- Armour plate with a raised fin, on top of the first section of a toy dinosaur's tail. It covers part of the seam between two ABS shells and contrasts with them in colour.
- Datum: the point (101, 114) of the seam in side view, facing to the rear and 37° above level. X runs along the seam toward the body, Y across it, Z outward; mm.
- The tail's surface is curved across and along. The seam runs from (85, 132) to (111, 97), and the tail is 38 to 49 wide there.
- The seam has two holes, 2.5 across, through the 1.8 mm wall, at X = −4 and X = +5. Each shell holds half of each hole.
- Indoor play: it is handled and knocked, and must have no sharp edge or point.
- One per toy, 60,000 a year.

The tail is ABS, so the plate is ABS too and one cement bonds both. As a separate moulding it can be sprayed blue with no masking on the tail.

It is 20 mm long, up to 28 mm wide and 1.4 mm thick. Its back follows the tail's surface with 0.06 mm left for the cement, so the joint is thin everywhere. The outline narrows to about 14 and 16 mm at the ends.

The fin stands about 3 mm above the plate. Its sides slope by 20°, from about 4 mm wide at the plate to 1.7 mm at the top. That releases easily from the mould and leaves no knife edge for a child's hand.

Two pegs, 2.4 mm across and 1.6 mm long, enter the holes in the seam. They place the plate while the cement sets. The plate then ties the two shells together, so this section cannot be opened again without breaking it off.

CAD program (CadQuery, mm):

```python
"""Tail root plate."""

import math
from itertools import accumulate
import cadquery as cq

DRAFT = 1.0
RIM_DRAFT = 3.0
SKIRT = 1.0
CEMENT = 0.04
LEAD = 0.3
PLATE_PEG = (2.4, 1.6)  # diameter and length of the pegs that locate the armour plates in the seams
TAIL = ((22, 116, 79, 150, 26, 2.6, 2.3, 0.5), (33, 100, 85, 132, 24.5, 2.6, 2.3, 0.5), (54, 82, 101, 114, 22, 2.6, 2.3, 0.5), (76, 66, 111, 97, 19, 2.6, 2.3, 0.5),
        (117, 43, 141, 68, 14.5, 2.6, 2.3, 0.5), (161, 23, 173, 47, 11.5, 2.6, 2.3, 0.5), (195, 18.5, 196, 40, 10, 2.5, 2.3, 0.5), (223, 21, 220, 37.5, 7.5, 2.4, 2.2, 0.5),
        (243, 27, 240, 37, 4.4, 2.2, 2.2, 0.5), (255, 31.5, 253.5, 37.3, 2.6, 2.2, 2.2, 0.5), (258.5, 33.7, 257.7, 36.7, 1.4, 2.2, 2.2, 0.5))
TAIL_JOINTS = (1, 3, 4, 5, 10)
TAIL_GAP = 0.5
TAIL_RIM = (8.0, 7.6, 7.2, 6.6)
TAIL_PLATES = (((101, 114), 37, 20, 13), ((128, 81), 47, 18, 10.5), ((160, 55), 59, 17, 8.4), ((215, 38), 87, 48, 4.6))


def tan(degrees):
    return math.tan(math.radians(degrees))


def polar(at, radius, degrees):
    return (at[0] + radius * math.cos(math.radians(degrees)), at[1] + radius * math.sin(math.radians(degrees)))


def faired(rows):
    """A smooth curve through rows of sizes, as a function of the distance along it, and the distance at which each row lies."""
    steps = [max(abs(v - u) for u, v in zip(a[:5], b[:5])) / 2 + math.dist(a[:5], b[:5]) / 3 for a, b in zip(rows, rows[1:])]
    rates = [[(v - u) / h for u, v in zip(a, b)] for a, b, h in zip(rows, rows[1:], steps)]
    inner = [[(p * j + q * h) / (h + j) for p, q in zip(a, b)] for a, b, h, j in zip(rates, rates[1:], steps, steps[1:])]
    slopes, marks = [rates[0], *inner, rates[-1]], [0, *accumulate(steps)]

    def row(s):
        k = max(0, min(sum(m <= s for m in marks) - 1, len(steps) - 1))
        h, t = steps[k], (s - marks[k]) / steps[k]
        if not 0 <= t <= 1:
            return [a + r * h * t for a, r in zip(rows[k], rates[k])]
        return [(1 + 2 * t) * (1 - t) ** 2 * a + t * (1 - t) ** 2 * h * p + t * t * (3 - 2 * t) * b + t * t * (t - 1) * h * q
                for a, b, p, q in zip(rows[k], rows[k + 1], slopes[k], slopes[k + 1])]

    return row, marks


def rib_points(rib, count):
    """Points over one rib (ax, ay, bx, by, height, fullness at a, fullness at b, place of the crest), from just under the parting at a round to b."""
    ax, ay, bx, by, height, full_a, full_b, crest = rib
    length, fine = math.hypot(bx - ax, by - ay), []
    for k in range(241):
        turn, power, half = math.pi * k / 240, 2 / (full_a if k < 120 else full_b), length * (-crest if k < 120 else 1 - crest)
        rise = math.sin(turn) ** power if 0 < k < 240 else 0
        fine.append((length * crest + (half - math.copysign(height * tan(RIM_DRAFT) * rise, half)) * abs(math.cos(turn)) ** power * (k != 120), (height + SKIRT) * rise - SKIRT))
    run, points, i = [0, *accumulate(math.dist(p, q) for p, q in zip(fine, fine[1:]))], [], 0
    for k in range(count):
        s = run[-1] * k / (count - 1)
        while i < 239 and run[i + 1] < s:
            i += 1
        along, z = (p + (q - p) * (s - run[i]) / (run[i + 1] - run[i]) for p, q in zip(fine[i], fine[i + 1]))
        points.append(cq.Vector(ax + (bx - ax) * along / length, ay + (by - ay) * along / length, z))
    return points


def hull(ribs, span, past, lean, grid):
    """Half of a sculpted body, lofted through its ribs.
    span: the first and last rib; past: how far each end runs on beyond them; lean: the draft of the two end faces."""
    row, marks = faired(ribs)
    first, last = (marks[k] for k in span)
    wires = []
    for k in range(grid[0]):
        s = first - past[0] + (last + past[1] - first + past[0]) * k / (grid[0] - 1)
        points, ahead = rib_points(row(s), grid[1]), rib_points(row(s + 0.2), grid[1])
        across = (points[-1] - points[0]).normalized()
        along = cq.Vector(across.y, -across.x, 0)
        along = along * math.copysign(1, along.dot(ahead[grid[1] // 2] - points[grid[1] // 2]))
        shear = tan(lean[0]) - (tan(lean[0]) + tan(lean[1])) * (s - first) / (last - first)
        moved = [p + along * (shear * p.z) for p in points]
        wires.append(cq.Wire.assembleEdges([
            cq.Edge.makeSpline(moved, parameters=list(range(grid[1]))),
            cq.Edge.makeLine(moved[-1], moved[0]),
        ]))
    return cq.Solid.makeLoft(wires)


def hit(body, start, way):
    """Where a ray first meets a body."""
    ray = cq.Edge.makeLine(start, start + way * 300)
    return min((v.Center() for v in ray.intersect(body).Vertices()), key=lambda p: (p - start).Length)


def standing(body, at, degrees):
    """A plane on the body's edge outward of at, whose Z points in that direction of the side view, and whose Y is across the toy."""
    out = cq.Vector(*polar((0, 0), 1, degrees), 0)
    crown = hit(body, cq.Vector(*polar(at, 25, degrees), 0), out * -1)
    return cq.Plane(origin=crown, xDir=cq.Vector(*polar((0, 0), 1, degrees + 90), 0), normal=out)


def patch(body, plane, rows, lift, thickness, along=12, across=8):
    """A plate that follows a body's surface, seen down the plane's Z. rows: (x, y0, y1) in the plane. A half body counts as whole."""
    row, marks = faired(rows)
    grid = []
    for k in range(along + 1):
        x, y0, y1 = row(marks[-1] * k / along)
        line = []
        for i in range(across + 1):
            start = plane.toWorldCoords((x, y0 + (y1 - y0) * i / across, 150))
            p = hit(body, cq.Vector(start.x, start.y, round(abs(start.z), 9)), plane.zDir * -1)
            line.append(cq.Vector(p.x, p.y, math.copysign(1, start.z) * p.z) + plane.zDir * lift)
        grid.append(line)
    face = cq.Face.makeSplineApprox(grid, tol=0.02, minDeg=3, maxDeg=3)
    return cq.Solid.extrudeLinear(face, plane.zDir * thickness)


k = 0

at, way, length, half = TAIL_PLATES[k]
rows = ((-0.5, 0.55), (-0.38, 0.95), (0.2, 1), (0.5, 0.6))
skin = hull(TAIL, TAIL_JOINTS[k:k + 2], (0, -TAIL_GAP), (DRAFT, TAIL_RIM[k + 1]), (8, 15))
plane = standing(skin, at, way)

# An armour plate in the plane's own coordinates, cemented on the body
armour = patch(skin, plane, [(x * length, -y * half, y * half) for x, y in rows], CEMENT * 1.5, 1.4)
plate = cq.Workplane(obj=armour.moved(cq.Location(plane).inverse))

ridge = cq.Workplane("XY").workplane(offset=0.6).rect(0.66 * length, 4.6).extrude(4.0, taper=20)
plate = plate.union(ridge)

# Pegs on the body's seam, each with a lead-in
for x in (-0.2 * length, 0.25 * length):
    seam = plane.toLocalCoords(hit(skin, plane.toWorldCoords((x, 0, 40)), plane.zDir * -1))
    peg = (
        cq.Workplane("XY", origin=(x, 0, seam.z - PLATE_PEG[1]))
        .circle(PLATE_PEG[0] / 2)
        .extrude(PLATE_PEG[1] + 0.9)
        .faces("<Z")
        .chamfer(LEAD)
    )
    plate = plate.union(peg)

result = plate
```
